- Guides and seals a swivelling shaft where it leaves an underwater hull.
- Datum: outer face of the hull's acrylic wall, outward positive.
- Wall: 23.5 mm thick, with a 12.1 mm hole. Acrylic cracks under lasting squeeze.
- Shaft: 7.95 mm in diameter, with a 12 mm shoulder at +14.2 that pushes inward lightly. It turns 300° back and forth.
- Inside, a second feedthrough with its face at -23.6 takes this part: M12 x 1 thread from 1 to 7.4 mm deep, then an 11 mm bore with its floor at 9 mm.
- Load: up to 306 N sideways from the shaft at the outer end.
- Fresh water at 0.1 MPa; grease may be kept between the two seals.
- Three are needed each year.

Bearing, seal and clamp bolt are one piece here, turned from phosphor bronze, which runs well on a steel shaft. The outside is nickel plated.

The shank passes through the wall and ends in a 10.6 mm pilot that bottoms in the inner feedthrough. The thread therefore pulls metal against metal and spares the acrylic. A 15.5 mm flange is bonded to the wall outside.

The 8 mm bore bears over about 18 mm. The outermost land is 9.5 mm long, so 306 N gives 306 / (8 × 9.5) = 4 MPa. Further in, past the seal and a second land, the bore opens to 8.5 mm as a grease room.

The shaft's O-ring groove, 10.4 mm in diameter, squeezes a 1.5 mm cord by 18%. It lies under the 13 mm hexagon, which leaves 1.3 mm of wall; under the 11 mm nose only 0.3 mm would remain. The nose ends at 14 mm, 0.2 mm from the shoulder.

CAD program (build123d, mm):

```python
"""Outer feedthrough."""

from math import radians, tan
from build123d import *

LEAD_IN = 0.5
OUTER_FLAT, INNER_FLAT = 159.5, 136  # seats of the feedthroughs
JOURNAL_D = 8
GLAND_THREAD = 12
GLAND_WALL = OUTER_FLAT - INNER_FLAT
GLAND_PLAY, GLAND_PILOT_D, GLAND_PILOT = 0.1, 10.6, 3  # the pilot bottoms in the inner one, so the thread's force spares the acrylic
INNER_CORE_L = 9
OUTER_L, OUTER_NOSE_D, OUTER_AF, OUTER_HEX, OUTER_FLANGE_D, OUTER_FLANGE = 14, 11, 13, 5.5, 15.5, 1.5
OUTER_SHANK = GLAND_WALL + GLAND_PLAY + INNER_CORE_L
GREASE_D = 8.5
GREASE_L = 26
GLAND_GROOVE_D = 10.4
GLAND_GROOVE_W = 2
OUTER_GROOVE_Z = 3


def section(*points):
    """Half section of a round piece, in radius and height."""
    with BuildSketch(Plane.XZ) as half:
        with BuildLine():
            Polyline(*points, close=True)
        make_face()
    return half.sketch


bore, pilot, shank, end = JOURNAL_D / 2, GLAND_PILOT_D / 2, GLAND_THREAD / 2, -OUTER_SHANK
with BuildPart() as gland:
    revolve(section((0, end), (pilot, end), (pilot, end + GLAND_PILOT), (shank, end + GLAND_PILOT + shank - pilot), (shank, 0), (OUTER_FLANGE_D / 2, 0), (OUTER_FLANGE_D / 2, OUTER_FLANGE),
                    (OUTER_NOSE_D / 2, OUTER_FLANGE), (OUTER_NOSE_D / 2, OUTER_L), (0, OUTER_L)), Axis.Z)
    with BuildSketch():
        RegularPolygon(OUTER_AF / 2, 6, major_radius=False)
    extrude(amount=OUTER_HEX)
    with Locations((0, 0, OUTER_L)):
        CounterSinkHole(bore, bore + LEAD_IN, OUTER_L + OUTER_SHANK, 90)
    revolve(section((0, end), (GREASE_D / 2, end), (GREASE_D / 2, end + GREASE_L), (0, end + GREASE_L + GREASE_D / 2 / tan(radians(59)))), Axis.Z, mode=Mode.SUBTRACT)  # grease room
    with Locations((0, 0, OUTER_GROOVE_Z)):
        Cylinder(GLAND_GROOVE_D / 2, GLAND_GROOVE_W, mode=Mode.SUBTRACT)

result = gland.part
```
